This piece bars one side of a cassette's mouth, so that thirteen frames can't slide out; 2,000 a year.

Datum: x from the mouth, z from the seat, t outward from the wall's inner face.

- Wall's nose: x 0 to 85, z 7 to 172, t 0 to 12, its inner front edge bevelled 7 x 7. Pivot holes at x 38.5, t 7.5, bore 3.1: the upper from z 172 down to 161.9, the lower from 11.5 up to 27, with 7.4 of bore below it.
- Parked: in a channel 3 deep at x 79.5 to 85, flush with t 12.
- Shut: swung round the front, to 48° inward of rearward.
- Latch: a spring lifts it into grooves 3.2 wide, roof z 9. Pushing it down 2.2 frees it; 2.6 is the limit.
- Frames: radius 200 about x 194.1, t −183; z 32 to 154.

It must stay between z 0 and 182. At 3 g the frames press with 133 N. Rinsed in water.

The piece must pass round the nose, lie flush in a 3 mm channel and spring into two holes. One length of 3 mm stainless spring wire, 301, bent to a tall C, does all three.

The arms are 43.2 mm long. They carry the upright past the nose's front corner with 2.9 mm to spare and, when shut, leave the frames 2.1 mm of travel, so the latch can lift without load. The arms' centres lie at z 7.5 and 178.5, so the upright crosses every level.

The legs are 14 mm above and 18 mm below. The upper one sits 7.5 mm deep and lands on the hole's step after a push of 2.6 mm; the lower one has 14 mm in the close bore. Under load they bind there and keep the C from opening. The stress is estimated at 590 to 760 MPa, still to be tested.

All four bends have a 4 mm radius and lie in one plane.

CAD program (CadQuery, mm):

```python
"""Wire stop. Its ends lie on the z axis, its arms point to +x."""

import cadquery as cq

WIRE_D, WIRE_R, WIRE_ARM = 3, 4, 43.2  # shut, the upright clears the largest frame
WIRE_LOW, WIRE_TOP = 7.5, 178.5
UPPER_LEG = 14
LOWER_LEG = 18

path = (
    cq.Workplane("XZ")
    .moveTo(0, WIRE_LOW + LOWER_LEG)
    .lineTo(0, WIRE_LOW + WIRE_R)
    .tangentArcPoint((WIRE_R, -WIRE_R))
    .lineTo(WIRE_ARM - WIRE_R, WIRE_LOW)
    .tangentArcPoint((WIRE_R, WIRE_R))
    .lineTo(WIRE_ARM, WIRE_TOP - WIRE_R)
    .tangentArcPoint((-WIRE_R, WIRE_R))
    .lineTo(WIRE_R, WIRE_TOP)
    .tangentArcPoint((-WIRE_R, -WIRE_R))
    .lineTo(0, WIRE_TOP - UPPER_LEG)
)

wire = (
    cq.Workplane("XY")
    .workplane(offset=WIRE_LOW + LOWER_LEG)
    .circle(WIRE_D / 2)
    .sweep(path)
)

result = wire
```
